At the wrist of a therapy glove, a small box splits one air hose among five digits. This is its upper half.

Datum: the middle of the box, on the joint with the base; y points to the fingers.

- The base's outline at the joint is 58 x 30 mm, with 8 mm rear and 2 mm front corners.
- Halved by the joint: four 6 mm valve spigots in the front wall at x = ±7.75 and ±23.25, and two 6.4 mm pipes in the rear wall at x = ±14.5.
- The air distributor inside is 52 x 7 mm about y = 0.5 and reaches z = 4.8. In front it has an 8.2 mm socket round each valve spigot, from y = 6.2 to 13.1.
- Three 2.2 mm thread-forming screws come from below at (±21.7, -7.2) and (0, 9), with tips at z = 3.9. Round each, the base has a 5.1 mm pocket, 1 mm deep.
- Valve levers sweep at z = 9.1.
- A label goes on top.
- A 10 N tug on the hose is shared with the base.
- 30,000 a year.

With the joint through the pipe axes, every opening is a half-round notch, and the cover comes from an open and shut mould without slides. ABS takes thread-forming screws and suits 30,000 shots a year.

The top is at z = 7, which leaves 2.1 mm under the levers. Walls of 1.5 mm put the roof's inside at 5.5, 0.7 mm above the distributor, and leave 0.15 mm beside its outer sockets. The notches have 0.1 mm of clearance all round, so they support spigots and pipes without forcing them out of line.

Three 4.8 mm bosses reach 1 mm past the joint into the base's pockets. They locate the cover, so it needs no lip. Their 1.75 mm pilots end at z = 5.3, beyond the screw tips, and the screws have 4.9 mm of boss to bite in, their points included. A recess 0.25 mm deep protects the label's edge.

The part in CadQuery (millimetres):

```python
"""Manifold cover."""

import cadquery as cq

DRAFT = 1
SPIGOT_D = 6
BOX_W, BOX_L, BOX_R = 58, 30, 8  # manifold
BOX_H, BOX_WALL = 14, 1.5
VALVE_PITCH, REAR_PORT_X = 15.5, 14.5
VALVE_XS = [VALVE_PITCH * (k - 1.5) for k in range(4)]
BOX_SCREWS = [(-21.7, -7.2), (21.7, -7.2), (0, 9)]
STUB_D = 6.4
SCREW_PILOT = 1.75
BOSS_D = 4.8


def manifold_outline(inset):
    return (
        cq.Sketch()
        .rect(BOX_W - 2 * inset, BOX_L - 2 * inset)
        .vertices("<Y")
        .fillet(BOX_R - inset)
        .reset()
        .vertices(">Y")
        .fillet(max(2 - inset, 0.5))
        .reset()
    )


def manifold_block(inset):
    """Half of the manifold above its parting, or the room in it."""
    half = (
        cq.Workplane("XY")
        .placeSketch(manifold_outline(inset))
        .extrude(BOX_H / 2 - inset, taper=1.5)
    )
    if not inset:
        half = half.faces(">Z").edges().fillet(1)
    return half


def manifold_notches():
    front = (
        cq.Workplane("XZ", origin=(0, BOX_L / 2, 0))
        .pushPoints([(x, 0) for x in VALVE_XS])
        .circle(SPIGOT_D / 2 + 0.1)
        .extrude(2, both=True)
    )
    rear = (
        cq.Workplane("XZ", origin=(0, -BOX_L / 2, 0))
        .pushPoints([(-REAR_PORT_X, 0), (REAR_PORT_X, 0)])
        .circle(STUB_D / 2 + 0.1)
        .extrude(2, both=True)
    )
    return front.union(rear)


# the label's recess
recess = (
    cq.Workplane("XY")
    .workplane(offset=BOX_H / 2)
    .placeSketch(manifold_outline(2.2))
    .extrude(-0.25)
)

bosses = (
    cq.Workplane("XY")
    .workplane(offset=-1)
    .pushPoints(BOX_SCREWS)
    .circle(BOSS_D / 2)
    .extrude(BOX_H / 2 - BOX_WALL + 1, taper=-DRAFT)
)

pilots = (
    cq.Workplane("XY")
    .workplane(offset=-1)
    .pushPoints(BOX_SCREWS)
    .circle(SCREW_PILOT / 2)
    .extrude(6.3)
)

cover = (
    manifold_block(0)
    .cut(manifold_block(BOX_WALL))
    .cut(manifold_notches())
    .cut(recess)
    .union(bosses)
    .cut(pilots)
)

result = cover
```
